Where a flying dolphin's body runs into its flat tail flukes, the upper side needs a smooth skin from one to the other.

Datum: the middle of the flukes' front edge, at half the foam's 1 mm thickness; x aft in the plane of the flukes, z up and square to it.

- The body ends in a stretch-knit sleeve. Its last ring has a radius of 77 mm, centred at x -2, z 5, and stands 8° out of square to the flukes, its top leaning forward. Ahead of the ring, and square to it, the sleeve widens by 0.37 mm of radius per mm, and its centre rises by 0.28 mm per mm. It needs something firm under its edge to be fastened to.
- Four carbon ribs, 1.4 mm square, lie on the foam and run outward from under the skin: from x 12 at 89° to the centre line and from x 40 at 77°, on both sides.
- From x 123 aft the foam must be free to bend.

Load is the light pull of the sleeve. It moves with the flukes, so keep it to a few grams. Thirty a year.

The shape is half a cone that fades into a flat sheet, and it carries almost nothing. Stiffened cloth 0.26 mm thick, stretched over a pad and set, keeps such a shape at very low weight. A nylon shell would need a wall several times as thick.

- The cone starts at the sleeve's 77 mm radius and shrinks to 4 mm at x 113, where it meets the foam. It ends before the part of the flukes that bends.
- A collar runs forward under the sleeve, by about 9 mm at the top and 20 mm at the foam, and follows its taper, so the knit lies on it without a step and has a firm edge to be taped to.
- A flange about 7 mm wide is glued on the foam on both sides, flush with the flukes' front edge.
- Where the four ribs come out, the cloth has small ridges over them. Without these the flange would stand 1.4 mm off the foam beside each rib.

The pad is a cheap tool, which suits 30 a year. The cloth is trimmed after setting.

The part in CadQuery (millimetres):

```python
"""Upper stock cover. Its flange is glued on the foam, flush with the flukes' front edge, and has a ridge over each rib.
The axes run as in the brief, but the origin lies 82 ahead of its datum; u is x from this origin."""

import math
import cadquery as cq

LEFT, RIGHT = -1, 1
BOND = 0.05  # layer of adhesive under the flange; also the room over the ribs, and between collar and sleeve
FOAM = 1
KNIT, FAIRING = 0.06, [(2625, 281, 148), (2815, 227, 77)]
FLUKE_X, FLUKE_Z, FLUKE_DROOP = 2735, 233, 8
FLUKE = cq.Location((FLUKE_X, 0, FLUKE_Z), (0, 1, 0), FLUKE_DROOP)
FLUKE_ROOT = 82
FLEX_U = 205
RIBS = {"front": ((94, 4), 89), "rear": ((122, 4), 77)}
RIB = 1.4
STOCK_END, STOCK_FLANGE, STOCK_CLOTH = (2928, 206, 4), 6, 0.26
STOCK_COVER = (60, FLEX_U)  # from and to, along u


def ring_at(x):
    """Height of the centre and radius at x."""
    a, b = FAIRING
    return tuple(p + (q - p) * (x - a[0]) / (b[0] - a[0]) for p, q in zip(a[1:], b[1:]))


def stock_body(inset=0.0):
    """The stock as a solid in the axes of the flukes, inset from its outer face."""
    x = FAIRING[1][0] - 40
    end_x, end_z, end_r = STOCK_END
    rings = [(x, *ring_at(x)), FAIRING[1], (end_x - inset, end_z, end_r)]
    circles = [
        cq.Workplane("YZ", origin=(x, 0, z)).circle(r - KNIT / 2 - BOND - 1.15 * inset).val()
        for x, z, r in rings
    ]
    return cq.Workplane(obj=cq.Solid.makeLoft(circles, True).moved(FLUKE.inverse))


def rib_place(name, side):
    (u, v), angle = RIBS[name]
    a = math.radians(side * angle)
    return cq.Plane(origin=(u, side * v, (FOAM + RIB) / 2), xDir=(0, 0, 1), normal=(math.cos(a), math.sin(a), 0))


def stock_flange(height):
    """The outline of a cover's flange, as a prism from the foam outward."""
    half = [(FLUKE_ROOT, FAIRING[1][2] + STOCK_FLANGE + 1), (FLEX_U - 2, STOCK_END[2] + 1)]
    return (
        cq.Workplane("XY", origin=(0, 0, FOAM / 2 + BOND))
        .polyline([(u, -v) for u, v in half] + half[::-1])
        .close()
        .extrude(height)
    )


def rib_ridges(grow):
    """Room for the ribs where they pass under the upper cover."""
    side = RIB / 2 + grow
    return [
        cq.Workplane(rib_place(name, hand))
        .workplane(offset=20)
        .moveTo((side - RIB) / 2, 0)
        .rect(side + RIB, 2 * (side + 0.3))
        .extrude(100)
        .intersect(stock_flange(5))
        for name in RIBS
        for hand in (LEFT, RIGHT)
    ]


cover = stock_flange(STOCK_CLOTH).union(stock_body())
for ridge in rib_ridges(BOND + STOCK_CLOTH):
    cover = cover.union(ridge)

start, end = STOCK_COVER
beside_flukes = cq.Workplane("XY", origin=(start, 0, FOAM / 2 + BOND)).box(
    end - start, 400, 200 - FOAM / 2 - BOND, centered=(False, True, False)
)
cover = cover.intersect(beside_flukes).cut(stock_body(STOCK_CLOTH))
for room in rib_ridges(BOND):
    cover = cover.cut(room)

result = cover
```
